This plug closes the bore of a small spring-loaded oil reserve and limits how far its piston can come out.

From the rear face of the aluminium body, inward:
- Mouth: a 20° lead-in, 37.2 mm wide, then a 36.3 mm seat to 3.5 mm deep.
- M36 x 1.5 thread to 11 mm deep, then a 34.5 mm bore to 33 mm.
- The 30 mm piston must stop at 35 mm deep.
- Oil enters from the side through a 6 mm hole, 28.5 mm deep, and must reach the piston's face even when it rests on the plug.
- Pressure: under 2 bar. No leak from 0 to 60 °C.
- Outside there is room for 48 mm in diameter and 12 mm in height, between nuts and a valve.
- It is opened only for service; 300 a year.

With under 2 bar behind it the plug carries only about 200 N, so strength decides nothing. I choose free-cutting steel 11SMnPb30, turned from bar and blackened.

The head is 42 mm across and 4 mm high. It seats on the body outside the lead-in, on about 300 mm². Below it a neck 33 mm in diameter and 3.5 mm long holds a 33 x 2 mm O-ring, and the thread ends 10 mm down.

From there a nose reaches to 35 mm to stop the piston. I make it only 20 mm thick. That leaves 7 mm all round for oil from the side hole, and an open ring on the piston's face for the oil to push on.

A hexagon would add height for a plug that is seldom opened. Two 4 mm holes, 24 mm apart, take a pin spanner instead. They are 5 mm deep and stay blind, so they cannot leak.

The part in CadQuery (millimetres):

```python
"""Reserve plug."""

import cadquery as cq

cap_thread = (36, 1.5)
cap_in = 10
reserve_stop = 35
reserve_plug_d = 42
reserve_plug_h = 4

cap_neck = 33
cap_neck_l = 3.5
spanner_holes, spanner_hole = [(12, 0), (-12, 0)], (4, 5)

result = (
    cq.Workplane("XZ")
    .moveTo(0, -reserve_stop)
    .lineTo(20 / 2, -reserve_stop)
    .lineTo(20 / 2, -cap_in)
    .lineTo(cap_thread[0] / 2 - 1, -cap_in)
    .lineTo(cap_thread[0] / 2, 1 - cap_in)
    .lineTo(cap_thread[0] / 2, -cap_neck_l)
    .lineTo(cap_neck / 2, -cap_neck_l)
    .lineTo(cap_neck / 2, 0)
    .lineTo(reserve_plug_d / 2, 0)
    .lineTo(reserve_plug_d / 2, reserve_plug_h)
    .lineTo(0, reserve_plug_h)
    .close()
    .revolve(360, (0, 0), (0, 1))
    .faces(">Z")
    .workplane(origin=(0, 0, reserve_plug_h))
    .pushPoints(spanner_holes)
    .hole(*spanner_hole)
)
```
